- The threaded half of a lock that closes a split spectacle rim round its lens.
- Datum: the screw's axis, and the plane where the two lock halves butt. This half lies above the plane.
- Rim: 316 stainless wire, 2 mm wide and 1 mm thick, corners 0.2 mm. Its back face lies 1.25 mm in front of the axis and its outer face 0.2 mm outboard. Its end is 0.05 mm above the butt plane. From there up it bends inboard at a radius of 15 mm.
- Lens: its sloping edge passes 1.36 mm from the axis on the inboard side.
- Screw: M1.4 x 0.3, from below, reaching 1.8 mm past the butt plane. The closed rim may pull against it with about 116 N.
- The other half has a plain 1.5 mm hole that must line up.
- Sweat and skin contact.
- 40,000 a year, for mirror-image places on left and right rims.

At 40,000 a year a piece this small suits metal injection moulding, in 316 to match the rim it is welded to.

The body is a barrel 2.5 mm across. That leaves 0.55 mm of wall round the M1.4 thread, enough to mould, and about 0.1 mm of air to the lens's edge. At 2.2 mm long it covers the screw's 1.8 mm, which is six threads. With half of that cylinder taken as thread, 116 N gives 116 / (π × 1.4 × 1.8 / 2) = 29 MPa of shear.

A rebate lies on the rim's back, and a lip 0.6 mm thick rises 0.6 mm up its outer face. The two faces locate the nut and give the weld an edge in reach. The lip is straight, and at the nut's top end the rim has bent 2.2² / (2 × 15) = 0.16 mm away from it, too far for a weld without filler. So the lip is welded only from the butt end to half the nut's length, where the gap is 0.04 mm, and the rebate is welded along the rim's back, where the faces touch throughout. The hole is cored under size and tapped only after welding, in line with the other half. Both ends are alike, so one moulding serves left and right.

CAD program (CadQuery, mm):

```python
"""Lock nut, as on the left rim: x outboard, y up along the screw's axis, z forward.

The origin is at mid-length, so the butt plane is y = -1.1.
"""

import math

import cadquery as cq

RIM_H = 1.0
RIM_R = 0.2
SCREW = dict(d=1.4, pitch=0.3, length=3.0, head_d=2.0, head_h=0.5)
LOCK_D = 2.5
LOCK_OUT = -0.2
LOCK_NUT_L = 2.2
LOCK_LIP = 0.6  # welded on the rim's outer face
length = LOCK_NUT_L
hole = SCREW["d"]

left, top = RIM_R - LOCK_OUT - RIM_H, LOCK_D / 2

half = (
    cq.Workplane("XZ")
    .moveTo(top, 0)
    .lineTo(top, top / 2)
    .lineTo(LOCK_LIP - LOCK_OUT, top + LOCK_LIP)
    .lineTo(-LOCK_OUT, top + LOCK_LIP)
    .lineTo(-LOCK_OUT, top)
    .lineTo(left, top)
    .lineTo(left, math.sqrt(top**2 - left**2))
    .threePointArc((0, -top), (top, 0))
    .close()
    .moveTo(0, 0)
    .circle(hole / 2)
    .extrude(length / 2, both=True)
)

result = half
```
